We need the floor, front wall and back wall of a wide, shallow drawer for a hall table, 500 a year. It must take a C4 envelope (324 x 229 mm) flat and be 60 mm deep inside. It lies on two runner rails, 24 mm wide, whose inner edges are 400.5 mm either side of the drawer's middle. Above the rails there are 79 mm of height. Flat side plates, 300 x 86 x 2 mm, close the ends. Their outer faces are 865 mm apart, and they hang 18 mm below the floor to hide the rails. Two latches hang on M4 studs under the floor, 352.5 mm either side of the middle, 28 and 76 mm behind the front wall's face. The load is 8 kg, and a hand may pull with 150 N.

One laser-cut blank of 1.2 mm DC01 makes all three walls, with eight bends and no tooling. The front and back walls are 68 mm high and act as beams across the 801 mm between the rails: 80 N in the middle gives 16 N m, about 9 MPa over the two. The flat floor between them will spring under a load on one spot, which has to be tested.

The side plates reach above and below the floor, so they get laps in both places. Flanges 16 mm deep turn down from the floor's ends, and 25 mm tabs turn in from the walls. Both leave more than 12 mm of flat for spot welds. Reliefs of 1 mm part the walls from the flange bends, so the sheet does not tear.

Four 4 mm holes take clinch studs, whose heads press in flush and leave the floor smooth under the coat.

The model, in OpenSCAD:

```openscad
// Drawer tray.

$fn = 96;

LENGTH = 915;
DEPTH = 355;
BAR = 12;
SCREW_D = 4;
SHEET = 1.2;
BEND_R = 1;
FRONT_T = 2;
SIDE_T = 2;
DRAWER_W = 865;
WALL_H = 68;
TAB = 25;
DRAWER_D = 300;
TRAY_FLANGE = 16;
RELIEF = 1;
PULLED_OUT = 164;
RUNNER_SETBACK = 18;
SLIDE_W = 24;
SLIDE_OFF = 21;
LATCH_HOLES = [[-12, 48], [-60, 48]];
INNER_L = LENGTH - 2 * BAR;
BEND_OUT = BEND_R + SHEET;
TRAY_W = DRAWER_W - 2 * SIDE_T;
FRONT_X = DEPTH / 2 - FRONT_T + PULLED_OUT;
TRAY_X = FRONT_X - DRAWER_D / 2;
RUNNER_X = DEPTH / 2 - RUNNER_SETBACK;
RUNNER_Y = INNER_L / 2;
TIP_X = RUNNER_X + PULLED_OUT;
LATCH_Y = RUNNER_Y - SLIDE_OFF - SLIDE_W;
SIDES = [-1, 1];
STUD_HOLES = [for (s = SIDES, p = LATCH_HOLES) [TIP_X - TRAY_X + p[0], s * (LATCH_Y - p[1])]];
eps = 0.01;

// Rectangle standing on the x axis, with its two lower corners rounded.
module round_bottom(width, depth, r) {
    hull() {
        for (s = SIDES)
            translate([s * (width / 2 - r), r])
                circle(r);
        translate([-width / 2, r])
            square([width, depth - r]);
    }
}

// Section of a folded U, by its outside sizes, open toward +y.
module channel(width, depth) {
    difference() {
        round_bottom(width, depth, BEND_OUT);
        translate([0, SHEET])
            round_bottom(width - 2 * SHEET, depth - SHEET + eps, BEND_R);
    }
}

difference() {
    union() {
        // Floor, front wall and back wall
        rotate([90, 0, 0])
            linear_extrude(2 * (TRAY_W / 2 - BEND_OUT - RELIEF), center = true)
                channel(DRAWER_D, WALL_H);

        // Flanges turned down from the floor, for the sides
        translate([0, 0, SHEET])
            rotate([-90, 0, 90])
                linear_extrude(2 * (DRAWER_D / 2 - BEND_OUT), center = true)
                    channel(TRAY_W, TRAY_FLANGE);

        // Corner tabs, lapped inside the sides
        for (s = SIDES)
            translate([s * DRAWER_D / 2, 0, BEND_OUT])
                rotate([0, 0, s * 90])
                    linear_extrude(WALL_H - BEND_OUT)
                        channel(TRAY_W, TAB);
    }

    // for the latches' clinch studs, whose flush heads the coat covers
    for (p = STUD_HOLES)
        translate(p)
            cylinder(h = 4 * SHEET, d = SCREW_D, center = true);
}
```
